Four posts hold the top deck of a small teaching robot above its middle deck. Design one that serves all four places; that makes 80 a year.

The decks are 2 mm thick and must stand 55 mm apart, face to face. An M3 × 8 cap screw comes through each deck on the post's axis, so 6 mm of it is left for the post. Students take the top deck off often.

The two rear posts stand in a row of push buttons. The buttons' axes are 10 mm to either side of the post's axis, and their nuts under the top deck measure 11.5 mm over the corners.

Worst load: someone lifts the robot by one edge of the top deck, and a single post takes its whole weight, 12 N in tension. Dry indoor use.

The button nuts decide the diameter. They reach to 4.2 mm from the post's axis, so a 6 mm round post clears them by 1.2 mm.

Drawn 6061 bar comes in that size, so the lathe only faces the ends to 55 mm, breaks the edges by 0.3 mm, and drills and taps. Both ends are alike, so the post can't be fitted upside down.

The M3 threads are 8 mm deep for 6 mm of screw, and the core holes 11 mm deep, which gives the tap room to run out. Round the thread 1.5 mm of wall remains. The 12 N on that ring of 21 mm² is 0.6 MPa, so strength plays no part in the size.

CAD program (build123d, mm):

```python
"""Upper post."""

from build123d import *

UPPER_POST_D, UPPER_POST_L = 6, 55
POST_THREAD, POST_DRILL = 8, 11  # depths at each end
M3_CORE = 2.5
EDGE = 0.3  # edge break of turned pieces
diameter = UPPER_POST_D
length = UPPER_POST_L

r, core = diameter / 2, M3_CORE / 2
half = [(0, POST_DRILL + 0.75), (core, POST_DRILL), (core, POST_THREAD), (1.5, POST_THREAD), (1.5, 0), (r - EDGE, 0), (r, EDGE)]
with BuildPart() as bar:
    with BuildSketch(Plane.XZ):
        Polygon(*half, *[(x, length - z) for x, z in reversed(half)], align=None)
    revolve(axis=Axis.Z)

result = bar.part
```
